The lever turns a burette's selector plug: along the arm for delivery, across it for return to the bottle. Users must see the setting at a glance.

Heights are from the flat pad on the arm, positions from the plug's axis:
- Plug stem: 9 mm, with a flat 3.1 mm from the axis, from -9.4 to -3.8 mm. The lever must come off without tools and fit one way only. The plug may climb 1.4 mm with wear.
- Pad: 12.9 mm hole. Around it is a stop pocket of 8 mm radius, open below, with walls 2.9 mm deep, running from the back round to one side. Its end walls lie 2.53 mm past the axis.
- Travel: 90 degrees, stopped at both ends.
- Torque: about 220 N mm to start and 180 N mm once moving, with at most 10 N at the fingers.
- The housing stands 14 mm behind the axis.
- Dilute acid, base and alcohol splashes. 10,000 a year.

Here the shape has to show the setting, so the lever is a round knob with one long fin, moulded in red PP. The fin reaches 27 mm from the axis (`LEVER_L`). Pressed 23 mm out, it needs 220/23 = 9.6 N to start and 180/23 = 7.8 N once moving. A 24 mm fin, pressed 20 mm out, would need 220/20 = 11 N to start, which is 1 N over the limit.

A 12.4 mm socket goes down through the pad's hole to the stem. Its D-shaped bore fits one way only. It is slightly loose at the mouth and 0.08 mm tight over the stem's upper 3 mm, so it starts easily and then holds. The bore carries on up into the knob, which avoids a thick lump of plastic.

A lug 5 mm wide hangs from the knob's back edge into the stop pocket. Half its width, 2.5 mm, meets the end walls at 2.53 mm, which gives the quarter turn. It reaches 2.9 mm below the pad, so after 1.4 mm of climb 1.5 mm still engages. The knob's radius is 8.75 mm, clear of the housing.

CAD program (CadQuery, mm):

```python
"""Lever. Z runs up the plug's axis, from 38.2 mm below the arm's pad."""

from math import radians, sqrt, tan
import cadquery as cq

DRAFT = 0.7
GRIP = 0.08
PLUG_TOP = 34.4
PLUG_STEM, STEM_FLAT, SOCKET_D, SOCKET_LOW = 9, 3.1, 12.4, 28.8
LEVER_H, LEVER_R, LEVER_L = 38.3, 8.75, 27
LUG = (5, 2.7)


def turned(*points):
    """The (radius, height) outline, revolved about Z."""
    return cq.Workplane("XZ").polyline(points).close().revolve(360, (0, 0, 0), (0, 1, 0))


def post(d, start, end, draft=0):
    """A round post along Z, d at its start and narrowing by its draft."""
    return turned((0, start), (d / 2, start), (d / 2 - abs(end - start) * tan(radians(draft)), end), (0, end))


def d_section(d, flat, h):
    """A round with a flat on its +x side, at height h."""
    y = sqrt((d / 2) ** 2 - flat**2)
    return (
        cq.Workplane("XY", origin=(0, 0, h))
        .moveTo(flat, y)
        .threePointArc((-d / 2, 0), (flat, -y))
        .close()
        .val()
    )


top = LEVER_H + 11
head = (
    turned(
        (0, LEVER_H),
        (LEVER_R, LEVER_H),
        (LEVER_R - 0.1, LEVER_H + 2.5),
        (LEVER_R - 1, LEVER_H + 4),
        (LEVER_R - 1.4, top),
        (0, top),
    )
    .faces(">Z")
    .edges()
    .fillet(1.6)
)

arm_outline = (
    cq.Sketch()
    .polygon([(-2.1, -3), (-1.7, -LEVER_L), (1.7, -LEVER_L), (2.1, -3), (-2.1, -3)])
    .vertices("<Y")
    .fillet(1.5)
)
arm = cq.Workplane("XY", origin=(0, 0, LEVER_H + 3.6)).placeSketch(arm_outline).extrude(8.6, taper=2)
part = head.union(arm).faces(">Z").edges().fillet(1)

web = (
    cq.Workplane("YZ")
    .polyline([(-6, LEVER_H), (-LEVER_R - 0.1, LEVER_H), (-LEVER_R - 0.6, LEVER_H + 3.7), (-6, LEVER_H + 3.7)])
    .close()
    .extrude(1.9, both=True)
)
part = part.union(web)

part = part.union(post(SOCKET_D, LEVER_H, SOCKET_LOW + 0.2, draft=DRAFT))  # socket for the plug's stem
bore = [(SOCKET_LOW, GRIP / 2), (PLUG_TOP - 3, -GRIP), (PLUG_TOP, -GRIP), (top - 2.4, -0.6)]  # it grips at the stem's end
sections = [d_section(PLUG_STEM + e, STEM_FLAT + e / 2, h) for h, e in bore]
part = part.cut(cq.Workplane(obj=cq.Solid.makeLoft(sections, True)))

# stop lug
lug = (
    cq.Workplane(cq.Plane(origin=(0, LEVER_R - 2.3, LEVER_H), xDir=(1, 0, 0), normal=(0, 0, -1)))
    .rect(*LUG)
    .extrude(3, taper=DRAFT)
    .intersect(post(2 * LEVER_R - 1.7, LEVER_H, LEVER_H - 3, draft=DRAFT))
)

result = part.union(lug)
```
